- Rear wall of an operator's console on a wet machine; it also carries the circuit board inside.
- Datum: middle of the console, seen from the front.
- The console's shell is two bent 2 mm steel halves, upper and lower. Together they leave an opening of 376 x 316 mm with 14 mm corner radii. A 1 mm seam runs between them at mid-height on both sides.
- The board stands on six press-in M3 standoffs that need 4.2 mm holes, at x = -119, -30 and 59, y = -74 and -16.
- Load: the board, and the push of plugging in its cables.
- Slurry splashes outside; the shell is painted after it is complete.
- 40 a year.

This wall does two jobs: it closes the shell, and it ties the two halves together across their seams. It is a flat sheet of 375.6 x 315.6 mm with 13.8 mm corners, which drops into the opening and is welded round its edge. It is 0.2 mm smaller than the opening all round, as a shell that is bent slightly narrow won't take a sheet of the full size. Lying inside the shell, it keeps the halves within 0.4 mm of the right width and height while they are welded.

I use the shell's own material, 2 mm DC01. Equal thickness on both sides of the weld heats evenly and warps least, and the whole console can then be powder-coated in one go.

The only features are the six 4.2 mm holes for the standoffs. They are laser-cut with the outline, so the board's place follows from the sheet's edge. No opening for cables is made here. The standoffs' threads, though, run through to the outside, and a screw alone doesn't stop slurry from creeping in along them. The six board screws are therefore set in thread sealant, afresh each time the board has been out; with that, the rear is closed to splashes.

The model, in FreeCAD:

```python
"""Console back."""

import FreeCAD as App
import Part
from FreeCAD import Vector


def grid_of(xs, ys, at=Vector()):
    return [at + Vector(x, y, 0) for x in xs for y in ys]


def pair(half, middle=0):
    return middle - half, middle + half


CONSOLE_W = 380
CONSOLE_H = 320
CONSOLE_R = 16
CONSOLE_T = 2
BACK_PLAY = 0.2  # all round, in the shell's opening
STANDOFF_D = 4.2
PCB_AT = Vector(-30, -45, 0)
STANDOFFS = grid_of((-89, 0, 89), pair(29), PCB_AT)  # their threads run through: the board's screws are set in sealant


def console_sheet(inset, z0, z1):
    width, height = CONSOLE_W - 2 * inset, CONSOLE_H - 2 * inset
    sheet = Part.makeBox(width, height, z1 - z0, Vector(-width / 2, -height / 2, z0))
    corners = [e for e in sheet.Edges if e.BoundBox.ZLength > (z1 - z0) / 2]
    return sheet.makeFillet(CONSOLE_R - inset, corners)


back = console_sheet(CONSOLE_T + BACK_PLAY, 0, CONSOLE_T)
holes = [Part.makeCylinder(STANDOFF_D / 2, CONSOLE_T + 2, seat - Vector(0, 0, 1)) for seat in STANDOFFS]
back = back.cut(holes)

result = back
Part.show(result)
```
